- Needed: 100 a year, one for each prosthetic hand.
- It holds the lower hem of an elastic knit sleeve on the turning part of the wrist. The sleeve keeps dust out.
- Seat: a cylindrical rim 66 mm across and 6 mm high. Below it a lip of 68.6 mm; above it the part narrows to 56 mm over 3.5 mm.
- Knit: 0.9 mm thick, lying between rim and ring.
- The ring goes on from above and must come off again to change the sleeve. It can't pass over the hand, so it waits loose on the wrist while the sleeve is drawn through.
- Visible, touched often, indoors.

Friction on the knit is enough to hold a hem, so the ring needs no screws. Over the knit the rim measures 66 + 2 x 0.9 = 67.8 mm. I bore the ring to 67.5, which squeezes the fabric by 0.15 mm all round.

It is turned from black acetal. The plastic slides over the knit as it is pressed down, gives a little, and has no paint to wear off under fingers.

The height is 6 mm, the full height of the rim, and the lip below stops it at the right place. Outside it is 71 mm, a wall of 1.75 mm. The bore has 0.3 mm chamfers at both ends so that it doesn't catch threads, and the outer edges have 0.4 mm.

The part in build123d (millimetres):

```python
"""Sleeve ring."""

import math
from build123d import *

TABLE_D = 66
BLACK_RING_D = 71
BLACK_RING_H = 6
KNIT_T = 0.9


def chamfered(corners):
    """A closed outline; a corner with a third number is chamfered by so much."""
    points = []
    for before, corner, after in zip(corners[-1:] + corners[:-1], corners, corners[1:] + corners[:1]):
        if len(corner) == 2:
            points.append(corner)
            continue
        for other in (before, after):
            share = corner[2] / math.dist(corner[:2], other[:2])
            points.append(tuple(a + (b - a) * share for a, b in zip(corner[:2], other[:2])))
    return points


def outline(points, mode=Mode.ADD):
    """A polygon in the sketch, whichever way round its points run."""
    turn = sum(a[0] * b[1] - a[1] * b[0] for a, b in zip(points, [*points[1:], points[0]]))
    return Polygon(*(points if turn > 0 else points[::-1]), align=None, mode=mode)


BLACK_RING_BORE = TABLE_D + 2 * KNIT_T - 0.3  # squeezes the hem of the sleeve
BLACK_RING_PROFILE = [(BLACK_RING_BORE / 2, 0, 0.3), (BLACK_RING_D / 2, 0, 0.4), (BLACK_RING_D / 2, BLACK_RING_H, 0.4), (BLACK_RING_BORE / 2, BLACK_RING_H, 0.3)]
profile = BLACK_RING_PROFILE

with BuildPart() as part:
    with BuildSketch(Plane.XZ):
        outline(chamfered(list(profile)))
    revolve(axis=Axis.Z)

result = part.part
```
